Mist made under a liquid tank has to reach an outlet above it. This duct passes straight up through the liquid.

Datum: the tank's underside, z up.

- Tank floor: polyethylene, 6 mm thick, with a 50.2 mm hole. The duct is welded in, flush underneath.
- Lid: its top is at z = 434. An O-ring of 2.5 mm cord lies in the uppermost 3.3 mm, in a 54 mm bore, and seals on the duct's outside.
- Outlet neck: screws on with an M50 × 2 thread that runs from z = 441 to 464, and pulls the lid down.
- Air flow: 16 m³ an hour, at no more than 4 m/s.
- Disinfectant outside, mist inside; drops must run back down.
- Yearly need: 600.

The hole, the O-ring and the thread all call for 50 mm outside, which is a stock size of polyethylene pipe. It welds to the tank's floor, so a sawn length with one turned end is enough.

A 3 mm wall leaves a 44 mm bore. There 16 m³ an hour moves at 2.9 m/s, and drops run back down a smooth, straight wall. The M50 × 2 thread cuts about 1.2 mm deep and leaves 1.8 mm of wall under it.

The pipe is 460 mm long. The neck's thread then has 17.5 mm of full engagement, and the pipe's thread stops above the lid, so the O-ring bears on plain pipe. A 1.5 mm chamfer at the top leads the lid's O-ring and the neck on.

CAD program (build123d, mm):

```python
"""Chimney."""

from build123d import *

ADD = Mode.ADD
TANK_Z = 420
CHIMNEY_D, CHIMNEY_WALL, CHIMNEY_TOP = 50, 3, 880


def outline(corners):
    """A face in the XY plane from its corners (x, y) or (x, y, radius)."""
    radii = [c[2] if len(c) > 2 else 0 for c in corners]
    face = Face(Wire.make_polygon([c[:2] for c in corners]))
    for corner, radius in zip(corners, radii):
        if radius:
            face = face.fillet_2d(radius, [face.vertices().sort_by_distance((*corner[:2], 0))[0]])
    return face if face.normal_at().Z > 0 else -face


def facing(face, y):
    """An outline drawn as (x, z), stood up across the product at y."""
    return face.moved(Location(Plane.XZ.offset(-y)))


def turned(profile, mode=ADD):
    """A revolve about Z of the corners (diameter, z)."""
    revolve(facing(outline([(d / 2, z) for d, z in profile]), 0), Axis.Z, mode=mode)


CHIMNEY_L, CHIMNEY_BORE = CHIMNEY_TOP - TANK_Z, CHIMNEY_D - 2 * CHIMNEY_WALL

with BuildPart() as pipe:
    turned([(CHIMNEY_BORE, 0), (CHIMNEY_D, 0), (CHIMNEY_D, CHIMNEY_L - 1.5), (CHIMNEY_D - 3, CHIMNEY_L), (CHIMNEY_BORE, CHIMNEY_L)])

result = pipe.part
```
